- Closes the open side of a small actuator's body and completes its rear eye. It must come off again for inspection.
- Datum: the seam plane; x from the body's front face, heights from the rod axis, 2.5 mm inside the body.
- Body outline: 36.2 mm long, from -7.5 to 10.5 high; the first 8.1 mm reach only 7.5.
- The 12 mm square tube (to x = 7.4) and the 12 mm wide gearmotor (x = 9.3 to 33.3) stand 3.5 mm out of the seam. Between them, an 11.2 by 0.6 mm bearing flange pushes rearward; a lead seal, 6.7 by 3.1 mm when free, exits at height 6.6 through a 6.4 by 2.8 mm opening that squeezes it.
- The tube's side has a 2.5 mm hole for a peg, at x = 2.6 and height 0. Over the gearmotor lies a circuit board, 12 mm wide, at x = 9.5 to 33.9 and heights 5.25 to 6.05; it too stands 3.5 mm out of the seam.
- Four screws, 1.2 by 8 mm with 2.3 by 1 mm heads, at x = 9.4 and 34.9, heights 9.2 and -6.2. The body takes 4.2 mm of each.
- Rear pin: 4 mm, square to the seam at x = 41. The body has a 5.96 mm socket round it, 1.1 mm deep.
- Nothing may stand more than 6 mm out from the seam.
- 10,000 a year; dry rooms.

A cover 5 mm deep clears the drive with a 1.3 mm side wall and stays inside the 6 mm allowed. It is moulded in PA6-GF30, with 1° of draft outside.

The screw heads sink into recesses 1.2 mm deep, open toward the nearest edges. Each screw then passes through 3.8 mm of lid, which leaves the 4.2 mm of thread that the body expects. Where a recess overlaps the cavity, only 0.1 mm of wall would remain, so 0.7 mm pads stand behind the recesses. They are cut back where gearbox and tube need the room.

Location doesn't rest on the screws, whose holes are 1.3 mm. A 5.9 mm spigot, 1 mm long, enters the body's socket and lines up the two pin bores. Four ribs, 0.9 mm thick, reach 1 mm inside the body's roof and floor and stop the thin walls from shifting. The lid needs no glue, so four screws release it.

The model, in CadQuery:

```python
"""Housing lid."""

import math
import cadquery as cq

EYE_BORE = 4.2  # for a 4 mm clevis pin (ISO 2341) or an M4 screw
REAR_EYE_X = 41
LEAD_IN, EDGE_BREAK = 0.3, 0.1
SEAT = 0.03  # play a side in the moulded seats
ALLOWANCE = 0.1  # room a side round tube and gearmotor, which crush ribs take up
CASE_L, CASE_W, CASE_H = 36.2, 15, 18
AXIS_HEIGHT = CASE_W / 2
ROOF_Z = CASE_H - AXIS_HEIGHT
COLLAR_L, SEAM_Y = 8.1, -2.5
CORNER_R, STEP_R, EDGE_R = 1, 1.5, 0.7
DRAFT, CORE_DRAFT = 1, 0.5
WALL, SIDE_WALL = 1.1, 1.3
FLOOR_Z, CEILING_Z, REAR_WALL_X = WALL - AXIS_HEIGHT, ROOF_Z - WALL, CASE_L - WALL
LUG_W, LUG_H, LUG_END, LUG_R = 8.4, 9, 3.8, 3.4
LUG_SPIGOT_D, LIP_H, LIP_T, LIP_X = 5.9, 1, 0.9, (24, 29)  # locate the lid
SCREW_INSET, RECESS_D, RECESS_DEPTH = 1.3, 3, 1.2
CLEAR_D = 1.3
CASE_SCREWS = [(x, z) for z in (ROOF_Z - SCREW_INSET, SCREW_INSET - AXIS_HEIGHT) for x in (COLLAR_L + SCREW_INSET, CASE_L - SCREW_INSET)]
RIB_T, PAD_H, LEDGE_W, LEDGE_END_X, PEG_X, PEG_H = 0.9, 0.7, 0.7, 30, 2.6, 1.1
CRUSH_W, CRUSH_X, CRADLE_REACH, THRUST_HOLE_D = 0.4, (0.7, 6.4), 4, 6.4
WIRE_ROOM_Z = 7.4
TUBE_W = 12
TUBE_R = 1
TUBE_REAR_X = 7.4
TUBE_HOLE_D = 2.5
FLANGE_D = 11.2
FLANGE_T = 0.6
MOTOR_D = 12
MOTOR_FLATS = 10
MOTOR_L = 15
TERMINAL_L = 1.5
TERMINAL_GAP = 0.3
MOTOR_X = REAR_WALL_X - TERMINAL_GAP - TERMINAL_L - MOTOR_L
CRADLE_X = (MOTOR_X + ALLOWANCE + RIB_T / 2, 30.5)  # the first cradle is also the gearbox's rear stop
GEARBOX_L = 9
PLATE_T = 0.8
PLATE_R = 1
FILM_T = 0.25
BOARD_T = 0.8
BOARD_Z = MOTOR_FLATS / 2 + FILM_T
PARTS_Z = BOARD_Z + BOARD_T
CORE_D = 1.1
LEAD_Z = PARTS_Z + CORE_D / 2
NECK_W = 6.4
NECK_H = 2.8
KEEPER_T = 1.2


def window(x0, x1, y0, y1, plane="XY"):
    return cq.Workplane(plane).center((x0 + x1) / 2, (y0 + y1) / 2).rect(abs(x1 - x0), abs(y1 - y0))


def housing_skin():
    """The outside of the lid: the seam on z = 0, the roof toward y."""
    side = SEAM_Y + CASE_W / 2
    corners = [(0, -AXIS_HEIGHT), (CASE_L, -AXIS_HEIGHT), (CASE_L, ROOF_Z), (COLLAR_L, ROOF_Z), (COLLAR_L, AXIS_HEIGHT), (0, AXIS_HEIGHT)]
    outline = (
        cq.Sketch()
        .polygon(corners + corners[:1])
        .vertices("<X or >X or >Y")
        .fillet(CORNER_R)
        .reset()
        .vertices(cq.selectors.NearestToPointSelector((COLLAR_L, AXIS_HEIGHT, 0)))
        .fillet(STEP_R)
        .reset()
    )
    skin = cq.Workplane().placeSketch(outline).extrude(side, taper=DRAFT).faces(">Z").edges().fillet(EDGE_R)
    # rear eye
    lug_x0, lug_x1 = CASE_L - 2 * WALL, REAR_EYE_X + LUG_END
    outline = cq.Sketch().rect(lug_x1 - lug_x0, LUG_H).vertices(">X").fillet(LUG_R).reset()
    lug = (
        cq.Workplane(origin=((lug_x0 + lug_x1) / 2, 0, 0))
        .placeSketch(outline)
        .extrude(SEAM_Y + LUG_W / 2, taper=DRAFT)
        .faces(">Z")
        .edges()
        .fillet(EDGE_R)
    )
    skin = skin.union(lug)
    # the lid's screw recesses, which open to the nearest edges
    for x, z in CASE_SCREWS:
        openings = [(0, math.copysign(RECESS_D / 2, z))]
        if z > 0 or x > CASE_L / 2:
            openings.append((math.copysign(RECESS_D / 2, x - CASE_L / 2), 0))
        recess = cq.Sketch().circle(RECESS_D / 2).push(openings).rect(RECESS_D, RECESS_D).reset().clean()
        skin = skin.cut(cq.Workplane(origin=(x, z, side - RECESS_DEPTH)).placeSketch(recess).extrude(RECESS_DEPTH))
    return skin


def open_round(d, x):
    """A round seat about the rod's axis."""
    return cq.Workplane("YZ", origin=(x, 0, SEAM_Y)).circle(d / 2)


def housing_half():
    """The skin, hollowed out with the seats that shell and lid share."""
    inside = SEAM_Y + CASE_W / 2 - SIDE_WALL
    from_wall = cq.Plane((0, 0, inside), (1, 0, 0), (0, 0, -1))
    room_x = MOTOR_X - GEARBOX_L - ALLOWANCE
    boss = 2 * SCREW_INSET + EDGE_BREAK
    front_boss_x, rear_boss_x = COLLAR_L + boss, CASE_L - boss
    slope = math.tan(math.radians(CORE_DRAFT))
    bed_z, boss_z = -MOTOR_FLATS / 2 - inside * slope, LEAD_Z + NECK_H / 2
    room = [(room_x, bed_z), (front_boss_x + PLATE_T, bed_z), (front_boss_x + PLATE_T, FLOOR_Z), (rear_boss_x, FLOOR_Z),
            (rear_boss_x, boss - AXIS_HEIGHT), (REAR_WALL_X, boss - AXIS_HEIGHT), (REAR_WALL_X, boss_z), (rear_boss_x, boss_z), (rear_boss_x, CEILING_Z),
            (front_boss_x, CEILING_Z), (front_boss_x, boss_z), (room_x, WIRE_ROOM_Z)]
    half = housing_skin().cut(cq.Workplane(origin=(REAR_EYE_X, 0, 0)).circle(EYE_BORE / 2).extrude(CASE_W, both=True))
    # room for gearmotor and board, between the screw bosses; the gearbox's front plate lies on the lower front one
    half = half.cut(cq.Workplane().polyline(room).close().extrude(inside, taper=CORE_DRAFT))
    # tube socket, its peg and its crush ribs; the tube is glued in the shell only, and the lid stays dry
    socket_depth = SEAM_Y + TUBE_W / 2 + ALLOWANCE
    socket_z = TUBE_W / 2 + ALLOWANCE + socket_depth * slope / 2
    half = half.cut(window(-WALL, TUBE_REAR_X + socket_depth * slope, -socket_z, socket_z).extrude(socket_depth, taper=CORE_DRAFT))
    peg = (
        cq.Workplane(origin=(PEG_X, 0, socket_depth))
        .circle(TUBE_HOLE_D / 2 - SEAT)
        .extrude(-PEG_H)
        .faces("<Z")
        .edges()
        .chamfer(LEAD_IN)
    )
    half = half.union(peg)
    for x in CRUSH_X:
        half = half.union(cq.Workplane(origin=(x, 0, socket_depth)).rect(CRUSH_W, TUBE_W - 2 * TUBE_R).extrude(-ALLOWANCE))
    # seat of the bearing's flange, and the way through the thrust wall behind it
    half = half.cut(open_round(FLANGE_D + 2 * SEAT, TUBE_REAR_X - SEAT).extrude(FLANGE_T + 2 * SEAT))
    half = half.cut(open_round(THRUST_HOLE_D, TUBE_REAR_X).extrude(front_boss_x - TUBE_REAR_X))
    # motor cradles, each with a crush bead
    for thickness, d in ((RIB_T, MOTOR_D + 2 * ALLOWANCE), (CRUSH_W, MOTOR_D)):
        for x in CRADLE_X:
            cradle = window(x - thickness / 2, x + thickness / 2, EDGE_BREAK - FLOOR_Z, -MOTOR_FLATS / 2, from_wall)
            cradle = cradle.extrude(inside - SEAM_Y - CRADLE_REACH, taper=CORE_DRAFT)
            half = half.union(cradle.cut(open_round(d, 0).extrude(CASE_L)))
    # ledge over the board's edge
    ledge_z = PARTS_Z + 2 * ALLOWANCE
    ledge = (
        window(front_boss_x, LEDGE_END_X, -ledge_z, -(ledge_z + RIB_T), from_wall)
        .extrude(LEDGE_W)
        .edges("|X and <Z and <Y")
        .chamfer(LEAD_IN)
    )
    half = half.union(ledge)
    # grommet window
    return half.cut(window(REAR_WALL_X - KEEPER_T, CASE_L + WALL, boss_z - NECK_H, boss_z).extrude(SEAM_Y + NECK_W / 2, taper=CORE_DRAFT))


inside = CASE_W / 2 + SEAM_Y - SIDE_WALL
# pads behind the screw recesses, cut back for tube and gearbox
gearbox = (
    cq.Workplane("YZ", origin=(MOTOR_X, 0, SEAM_Y))
    .rect(MOTOR_FLATS + 2 * ALLOWANCE, MOTOR_D + 2 * ALLOWANCE)
    .extrude(-GEARBOX_L - ALLOWANCE)
    .edges("|X")
    .fillet(PLATE_R + ALLOWANCE)
)
pads = (
    cq.Workplane(origin=(0, 0, inside))
    .pushPoints(CASE_SCREWS)
    .circle(RECESS_D / 2 + PAD_H)
    .extrude(-PAD_H)
    .intersect(housing_skin())
    .cut(window(-WALL, COLLAR_L, -CASE_H, CASE_H).extrude(CASE_W))
    .cut(gearbox)
)
lid = housing_half().union(pads)
lid = lid.cut(cq.Workplane().pushPoints(CASE_SCREWS).circle(CLEAR_D / 2).extrude(CASE_W, both=True))
# spigot round the eye's bore and four ribs that reach into the shell
spigot = (
    cq.Workplane(origin=(REAR_EYE_X, 0, 0))
    .circle(LUG_SPIGOT_D / 2)
    .extrude(-LIP_H)
    .faces("<Z")
    .edges()
    .chamfer(LEAD_IN)
    .cut(cq.Workplane(origin=(REAR_EYE_X, 0, 0)).circle(EYE_BORE / 2).extrude(CASE_W, both=True))
)
lid = lid.union(spigot)
lip = [(0, 0), (SEAT, 0), (SEAT, LEAD_IN - LIP_H), (SEAT + LEAD_IN, -LIP_H), (LIP_T, -LIP_H), (LIP_T + EDGE_BREAK, inside), (0, inside)]
for z, inward in ((FLOOR_Z, 1), (CEILING_Z, -1)):
    for x in LIP_X:
        rib = cq.Workplane("YZ", origin=(x, 0, 0)).polyline([(z + inward * t, h) for t, h in lip]).close()
        lid = lid.union(rib.extrude(RIB_T / 2, both=True))

result = lid
```
